A refrigerator's glass door, 578 x 1,394 mm, has a frame of four members. This is the top one.

Positions are from the door's front face and top edge.
- Glass unit: 22 mm thick, its edge 27.5 mm below the top edge, bedded in 1.5 mm of rubber at edge and faces. The rubber's front is 2 mm behind the door's front.
- The uprights meet it at the corners with the same profile. L-shaped inserts, 33.8 mm deep by 22.8 high, are bonded inside, 1.6 mm below the top edge and midway in a 38 mm depth.
- Gasket: a barbed foot, 6.4 mm over the barbs with a 3.6 mm neck, 9 mm below the top edge. The back of its seat is 43 mm behind the front.
- Hinge bush: 14 mm body pressed into the right-hand insert, 20 mm flange resting on top, 276 mm right of the centre and 19 mm behind the front.
- A switch magnet is glued on top, in the middle.
- Seen, touched and wiped. 3,000 a year.

Glass, corner inserts and gasket all want a constant shape along the length, so an extrusion can hold all three. It is 6063-T6 aluminium, mitred at both ends, drilled and anodised. The uprights can be cut from the same bar.

The core is a closed box, 38 mm deep and 26 high, with walls of 2 mm at front and back and 1.5 mm at top and bottom. Its 34 x 23 mm hollow leaves 0.1 mm round the inserts for adhesive.

Below the box two lips reach down 9 mm, 25 mm apart, which is the glass plus its rubber. They cover 7.5 mm of the glass's edge.

Two hooked ribs on the back form the gasket's groove. It is 7 mm wide inside with a 4 mm mouth, so the barbs snap in and hold without screws.

The only machined feature is a 14.5 mm hole through the top wall. It clears the bush's body and leaves its flange a seat.

CAD program (OpenSCAD, mm):

```openscad
// Top rail, drawn upside down: z runs down from the door's top edge, y back from its front face, and +x is the door's left.

$fn = 96;

DOOR_W = 578;
DOOR_T = 43;
RAIL_FACE = 35;
RAIL_T = 38;
RAIL_SKIN = 2;
RAIL_WALL = 1.5;
RAIL_BOX = 26;
PANE_T = 3;
PANE_GAP = 16;
BED = 1.5;
GLASS_T = 2 * PANE_T + PANE_GAP;
GASKET_AT = 9;
AXIS_X = DOOR_W / 2 - RAIL_BOX / 2;
BUSH_D = 14;
eps = 1;

GLASS_BACK = RAIL_SKIN + 2 * BED + GLASS_T;
GROOVE = [[RAIL_T, 5], [DOOR_T, 5], [DOOR_T, 2], [DOOR_T - RAIL_WALL, 2], [DOOR_T - RAIL_WALL, 3.5], [RAIL_T, 3.5]];

function about_gasket(outer) = concat(
    [for (p = outer) [p[0], GASKET_AT - p[1]]],
    [for (i = [len(outer) - 1 : -1 : 0]) [outer[i][0], GASKET_AT + outer[i][1]]]
);

RAIL_SECTION = concat(
    [[0, 0], [RAIL_T, 0]],
    about_gasket(GROOVE),
    [[RAIL_T, RAIL_BOX], [GLASS_BACK + RAIL_WALL, RAIL_BOX],
     [GLASS_BACK + RAIL_WALL, RAIL_FACE], [GLASS_BACK, RAIL_FACE], [GLASS_BACK, RAIL_BOX],
     [RAIL_SKIN, RAIL_BOX], [RAIL_SKIN, RAIL_FACE], [0, RAIL_FACE]]
);
BUSH_HOLE = BUSH_D + 0.5;

// A length of profile along x, mitred for a frame whose inside lies toward +z.
module mitre() {
    outer = DOOR_W / 2 + eps;
    inner = DOOR_W / 2 - RAIL_FACE - eps;
    rotate([90, 0, 0])
        linear_extrude(height = 4 * DOOR_T, center = true)
            polygon([[-outer, -eps], [outer, -eps],
                     [inner, RAIL_FACE + eps], [-inner, RAIL_FACE + eps]]);
}

module rail() {
    intersection() {
        rotate([90, 0, 90])
            linear_extrude(height = DOOR_W + 2 * eps, center = true)
                difference() {
                    polygon(RAIL_SECTION);
                    translate([RAIL_T / 2, RAIL_BOX / 2])
                        square([RAIL_T - 2 * RAIL_SKIN, RAIL_BOX - 2 * RAIL_WALL], center = true);
                }
        mitre();
    }
}

module bush_hole() {
    translate([-AXIS_X, RAIL_T / 2, 0])
        cylinder(h = 6, d = BUSH_HOLE, center = true);
}

difference() {
    rail();
    bush_hole();
}
```
